- Closes the front of a miniature air cylinder and guides its rod; 400 a year.
- Datum: a small shoulder in the cylinder, where an 11 mm seat begins. The cylinder's front face is 3.8 mm ahead.
- Snap ring: its rear face is 2.0 mm ahead of the datum, its inside 8.8 mm.
- Rod: steel, 5.94 mm, sliding 10 mm at up to 200 mm/s, with up to 35 N sideways on this part.
- Behind it: a return spring, 9.2 mm outside and 7.8 mm inside, pressing with 8 to 12 N.
- The rod's 7.4 mm collar strikes this part at the end of each stroke. Spring and collar together press with 47 N at 6 bar, and 63 N at 8 bar.
- No oil supply; a cycle every 20 seconds.

Three jobs meet here: rod bearing, spring seat and end stop. Acetal does all three, since it runs on steel without oil and softens the collar's blow. Turning and reaming in one chucking keeps the 6 mm bore true to the outside.

The flange is 10.94 mm in diameter and 2 mm thick, filling the space between shoulder and snap ring. On its own it would be a short bearing. An 8 mm nose therefore passes through the ring's 8.8 mm opening and ends level with the cylinder's front. That makes the bearing 3.8 mm long, and 35 N sideways gives 35 / (6 × 3.8) = 1.5 MPa.

The collar lands on the ring of plug between 6 and 7.4 mm, which is 14.7 mm². Even if it took the whole 63 N, the pressure would be 4.3 MPa.

The part in CadQuery (millimetres):

```python
"""End plug. The rod's bearing, the spring's seat and the buffer at the end of the stroke; its nose passes through the circlip."""

import cadquery as cq

PLAY = 0.04  # off every shaft that turns or slides in its bore, as finished
COAT = 0.01
COATED_PLAY = PLAY + 2 * COAT  # as cut, where anodising or acetal needs more room
CYL_L = 36
CYL_ROD = 6
CYL_PLUG_D, CYL_PLUG_L, CYL_PLUG_NOSE = 11, 2, 8
CIRCLIP_DEPTH = 1.8
CYL_PLUG_X = CYL_L - CIRCLIP_DEPTH - CYL_PLUG_L

nose = cq.Workplane("XY").circle(CYL_PLUG_NOSE / 2).extrude(CYL_L - CYL_PLUG_X)

plug = (
    cq.Workplane("XY")
    .circle((CYL_PLUG_D - COATED_PLAY) / 2)
    .extrude(CYL_PLUG_L)
    .union(nose)
    .faces(">Z")
    .workplane()
    .hole(CYL_ROD)
)

result = plug
```
